Under each front rotor of a toy quadcopter, a lower shell closes the gear pod and the hollow arm, meeting the upper shell (a 27 round dome and an 11.4 wide beam) at z = 27; sizes are in mm, x outward from the rotor axis, z from the ground. It clears a 22.2 diameter gear with its underside at z = 17 and a 4.6 diameter pinion reaching down to z = 16.2 at x = -12.65, keeps the 8.5 diameter motor above that pinion from sinking more than 0.3 below its place at z = 19.4, and lets air and a screwdriver through to a screw at x = -5.2. The upper shell offers a 3.2 boss ending at z = 24.7 at x = -23 for a 1.4 x 4 screw, two guard sockets about 5 across at y = ±8.3, a tongue at x = 11.9 with an eye 3.2 x 1.9 from z = 21, and two pairs of ribs, the spars, that hang into the arm's channel, 9.3 across at the seam, from x = -36 to -14.6 and from x = -79 to -56; the hull meets the arm at z = 20 with a 1.7 screw at x = -80.2 and a 2.6 dowel at x = -72.7. Yearly need: 200,000.

The bowl's outside bottom is at z = 15.6. With a 0.9 mm wall its floor lies 0.5 mm under the gear. The pinion reaches lower than that floor, so it runs in a 5.7 mm hole through it.

Three ribs beside that hole end 0.2 mm below the motor and catch it if it slips. Of five 4.6 mm vents on a 6 mm radius, one lies at x = -6 and opens under the screw that the driver must reach.

The screw at x = -23 holds one side of the pod. On the far side a small nose snaps 0.5 mm into the tongue's eye, so the seam can't gape there. The channel behind the pod deepens toward the hull, where bending is greatest, and its floor has holes for the root screw and the dowel.

It is injection-moulded ABS with 1 degree of draft on the outer walls. A window under the nose lets the mould form it without a slide.

CAD program (build123d, mm):

```python
"""Front pod cup."""

import math
from functools import cache
from build123d import *

WALL = 0.9
DRAFT = 0.6  # ribs and bosses, degrees
PLAY = 0.1  # between mouldings
SMALL_SCREW_D = 1.4
SMALL_BOSS_D = 3.2
CLEAR_D = 2
TIGHT_R = 0.3
ROTOR_XY = 74
ARM_REACH = ROTOR_XY * math.sqrt(2)
MODULE = 0.4
PINION_TEETH = 9
GEAR_TEETH = 54
MOTOR_X = -(MODULE * (PINION_TEETH + GEAR_TEETH) / 2 + 0.05)
MOTOR_Z = 19.4  # the can's front face
SEAM = 27
ARM_W = 11.4
ARM_CHAMFER = 0.7
ARM_DRAFT = 1
ROOT_SCREW_XY = 17.3
ROOT_SCREW_X = ROOT_SCREW_XY * math.sqrt(2) - ARM_REACH
ARM_END = ROOT_SCREW_X - 3.3
DOWEL_X = ROOT_SCREW_X + 7.5
DOWEL_D = 2.6
ARM_KEEL = [(-8, 23.7), (-60, 20), (ARM_END, 20)]  # underside: x, z
ARM_BOTTOM = ARM_KEEL[-1][1]
POD_SCREW_X, POD_SCREW_Z, POD_BOSS_Z = -23, 23.8, 24.7
SPARS = [(-36, -14.6), (-79, -56)]
TIE_X = 12
TIE_W = 5.4
TIE_Z = 21
TIE_EYE_W = 3.2
TIE_EYE_H = 1.9
TIE_BITE = 0.5
POD_R = 13.5
CUP_BOTTOM = 15.6
CUP_DRAFT = 1
CUP_FILLET = 1.2
SHUT_OFF = 3  # degrees, where steel shuts on steel in the windows
WELL_R, WELL_X = 5.5, -13.8
PINION_ROOM_D = 5.7
CUP_VENT_D, CUP_VENT_R = 4.6, 6  # a driver reaches the motor cap's screw through one vent and a hole of the gear
POD_FOOT_Z = 6.5
PEG_Y = 8.3
PEGS = [(PEG_Y, 3.5, 1.5), (-PEG_Y, 3, 1.2)]  # y, diameter, slit: unequal, so the guard fits only bow up
LUG_X = 5.6
UP = (Align.CENTER, Align.CENTER, Align.MIN)
CUT = Mode.SUBTRACT


def slope(degrees):
    return math.tan(math.radians(degrees))


def mirrored(half):
    return [*half, *((-x, y) for x, y in reversed(half))]


def profile(plane, corners):
    """A polygon on a plane; a third number rounds that corner."""
    with BuildSketch(plane) as sketch:
        Polygon(*[c[:2] for c in corners], align=None)
        for corner in corners:
            if len(corner) > 2 and corner[2]:
                fillet(sketch.vertices().sort_by_distance(corner[:2])[0], corner[2])
    return sketch.sketch


def post(x, y, root, tip, d, draft=DRAFT, mode=Mode.ADD):
    """A round boss or cored hole of diameter d at its tip, drafted toward its root."""
    with BuildSketch(Plane.XY.offset(root)) as foot:
        with Locations((x, y)):
            Circle(d / 2 + abs(tip - root) * slope(draft))
    with BuildSketch(Plane.XY.offset(tip)) as head:
        with Locations((x, y)):
            Circle(d / 2)
    if draft:
        loft([foot.sketch, head.sketch], ruled=True, mode=mode)
    else:
        extrude(foot.sketch, tip - root, mode=mode)


def rib(x, y, root, tip, along_x, along_y, draft=DRAFT, radius=0, mode=Mode.ADD):
    """A rib or cored pocket of the given size at its tip, drafted toward its root."""
    grow, ends = abs(tip - root) * slope(draft), []
    for z, more in ((root, grow), (tip, 0)):
        with BuildSketch(Plane.XY.offset(z)) as end:
            with Locations((x, y)):
                if radius:
                    RectangleRounded(along_x + 2 * more, along_y + 2 * more, radius + more)
                else:
                    Rectangle(along_x + 2 * more, along_y + 2 * more)
        ends.append(end.sketch)
    loft(ends, ruled=True, mode=mode)


def arm_half_width(z):
    return ARM_W / 2 - abs(z - SEAM) * slope(ARM_DRAFT)


def arm_section(x, z, wall=0):
    """The arm across x, from the seam up or down to z."""
    way = math.copysign(1, z - SEAM)
    z, edge = z - way * wall, ARM_CHAMFER - wall / 2
    knee = arm_half_width(z - way * edge) - wall
    return profile(Plane.YZ.offset(x), mirrored([(ARM_W / 2 - wall, SEAM), (knee, z - way * edge), (knee - edge, z)]))


def lugs(play=0):
    """The two sockets that hang into the cup and take the guard's pegs."""
    with BuildPart() as pair:
        with BuildSketch(Plane.YZ.offset(LUG_X - 1)):
            for y, d, _ in PEGS:
                with Locations((y, SEAM)):
                    Circle(d / 2 + WALL + play)
                    Trapezoid(d + 2 * (WALL + play) + 0.2, 8, 90.7, align=(Align.CENTER, Align.MIN))
        extrude(amount=POD_R - LUG_X + 1)
        split(bisect_by=Plane((LUG_X - play, 0, SEAM), z_dir=(1, 0, slope(2 * ARM_DRAFT))))
    return pair.part


@cache
def cup_bowl(wall=0):
    bottom = CUP_BOTTOM + wall
    with BuildPart() as bowl:
        post(0, 0, SEAM, bottom, 2 * (POD_R - wall - (SEAM - bottom) * slope(CUP_DRAFT)), draft=CUP_DRAFT)
        fillet(bowl.edges().group_by(Axis.Z)[0], CUP_FILLET - wall)
    return bowl.part


@cache
def cup_skin(wall=0):
    bottom = CUP_BOTTOM + wall
    radius = WELL_R - wall - (SEAM - bottom) * slope(ARM_DRAFT)
    with BuildPart() as skin:
        rib(WELL_X / 2, 0, SEAM, bottom, 2 * radius - WELL_X, 2 * radius, draft=ARM_DRAFT, radius=radius - 0.2)  # motor well
        fillet(skin.edges().group_by(Axis.Z)[0], CUP_FILLET - wall)
        add(cup_bowl(wall))
        loft([arm_section(x, z, wall) for x, z in ARM_KEEL], ruled=True)
    return skin.part


def cup_openings():
    """What is sunk into the cup from below: the well of the pod screw's head, and the window under the tie's nose."""
    with BuildPart() as openings:
        post(POD_SCREW_X, 0, ARM_BOTTOM, POD_SCREW_Z, SMALL_BOSS_D - 0.2)
        sections, top = [], TIE_Z + 0.05
        for z, lean in ((top, 0), (CUP_BOTTOM, (top - CUP_BOTTOM) * slope(SHUT_OFF)), (POD_FOOT_Z, 0.4)):
            inner, outer, half = TIE_X - 2 - lean, TIE_X + 0.03 + (top - z) * slope(0.5), TIE_EYE_W / 2 - PLAY + lean
            sections.append(profile(Plane.XY.offset(z), [(inner, -half), (outer, -half), (outer, half), (inner, half)]))
        loft(sections, ruled=True)
    return openings.part


@cache
def make_front_pod_cup():
    nose, nose_z = TIE_X - PLAY - TIE_BITE, TIE_Z + 0.05
    with BuildPart() as inside:  # three ribs keep the motor from slipping out of mesh; the boss takes the arm's as a pilot
        rib(MOTOR_X - WELL_R / 2 - 1, 0, CUP_BOTTOM + WALL / 2, MOTOR_Z - 2 * PLAY, WELL_R, WALL)
        rib(MOTOR_X - 1, 0, CUP_BOTTOM + WALL / 2, MOTOR_Z - 2 * PLAY, WALL, 2 * WELL_R)
        post(POD_SCREW_X, 0, ARM_BOTTOM, POD_BOSS_Z + 0.8, SMALL_BOSS_D + 2 * (PLAY + WALL))
        rib(TIE_X + 1.1, 0, CUP_BOTTOM + WALL / 2, SEAM, 2, 2 * TIE_W, draft=0.5)  # a flat behind the tie
        ramp = [(nose, nose_z), (TIE_X + 0.4, nose_z), (TIE_X + 0.4, TIE_Z + TIE_EYE_H + 0.5), (nose, nose_z + 0.3)]
        extrude(profile(Plane.XZ, ramp), TIE_EYE_W / 2 - 2 * PLAY, both=True)
        add(cup_skin(WALL / 2), mode=Mode.INTERSECT)
    with BuildPart() as cup:
        add(cup_skin())
        add(cup_skin(WALL), mode=CUT)
        add(inside.part)
        post(MOTOR_X, 0, MOTOR_Z, CUP_BOTTOM, PINION_ROOM_D, mode=CUT)
        with Locations((0, 0, CUP_BOTTOM)), PolarLocations(CUP_VENT_R, 5, start_angle=180):
            Cylinder(CUP_VENT_D / 2, WALL, align=UP, mode=CUT)
        add(cup_openings(), mode=CUT)
        post(POD_SCREW_X, 0, SEAM, POD_BOSS_Z, SMALL_BOSS_D + 2 * PLAY, draft=5, mode=CUT)
        post(POD_SCREW_X, 0, POD_BOSS_Z, POD_SCREW_Z, SMALL_SCREW_D + 0.3, draft=0, mode=CUT)
        post(ROOT_SCREW_X, 0, ARM_BOTTOM + WALL, ARM_BOTTOM, CLEAR_D, draft=0, mode=CUT)
        post(DOWEL_X, 0, ARM_BOTTOM + WALL, ARM_BOTTOM, DOWEL_D + 2 * PLAY, draft=0, mode=CUT)
        add(lugs(PLAY), mode=CUT)
        inner = ARM_W / 2 - WALL
        for start, end in SPARS:  # a lead-in for the spars, which clears their fillets
            extrude(profile(Plane.YZ.offset(start - 0.5), mirrored([(inner - PLAY, SEAM - TIGHT_R - PLAY), (inner + TIGHT_R, SEAM)])), end - start + 0.5, dir=(1, 0, 0), mode=CUT)
    return cup.part


result = make_front_pod_cup()
```
